This guide keeps the plunger of a hand clamp on a straight line over a 28 mm stroke; the plunger is steel, ground to 11.92 mm and then zinc plated 8 µm thick. It is carried by a steel spine that offers two parallel edges, 6 mm apart and 8.5 mm below the plunger's axis, along a seat 23 mm long. At worst, with the plunger drawn back, a hand leaning on the handle lifts the plunger with 700 N at a point 39 mm behind the guide. Dust and coolant mist reach it, it is oiled now and then from above, and 30,000 are needed a year.

A plain tube answers this, parted on a lathe from drawn S235, a grade that welds readily, and welded to the spine. The two seat edges fix the outside at 18 mm: √(8.5² + 3²) = 9 mm of radius.

The bore is 12 mm H7, reamed after welding so that the heat cannot leave it out of round. It starts 0.08 mm over the plunger. I zinc plate it too, against the mist, and four plated surfaces across the diameter take 0.03 mm, so about 0.05 mm of play remains. The wall is 3 mm.

The length is 19 mm, 1.6 times the bore. It spreads the tilting load and still fits the 23 mm seat.

A 3 mm oil hole opens on top at mid-length, where oil can spread both ways. The bore's mouths have 0.5 mm chamfers to lead the plunger in, and the outside edges are chamfered 1 mm.

The model, in build123d:

```python
"""Barrel, drawn standing on its rear end, z along the plunger's axis. In use it lies down with +X on top."""

from build123d import *

BARREL_D = 18
BARREL_L = 19
BARREL_CHAMFER = 1
BORE, BORE_CHAMFER, OIL_D = 12, 0.5, 3
MIN = Align.MIN
CENTER = Align.CENTER

with BuildPart() as barrel:
    Cylinder(BARREL_D / 2, BARREL_L, align=(CENTER, CENTER, MIN))
    chamfer(barrel.edges().filter_by(GeomType.CIRCLE), BARREL_CHAMFER)
    Hole(BORE / 2)
    chamfer(barrel.edges().filter_by(GeomType.CIRCLE).sort_by(SortBy.RADIUS)[:2], BORE_CHAMFER)
    with Locations(Plane((BARREL_D / 2, 0, BARREL_L / 2), z_dir=(1, 0, 0))):
        Hole(OIL_D / 2, BARREL_D / 2)

result = barrel.part
```
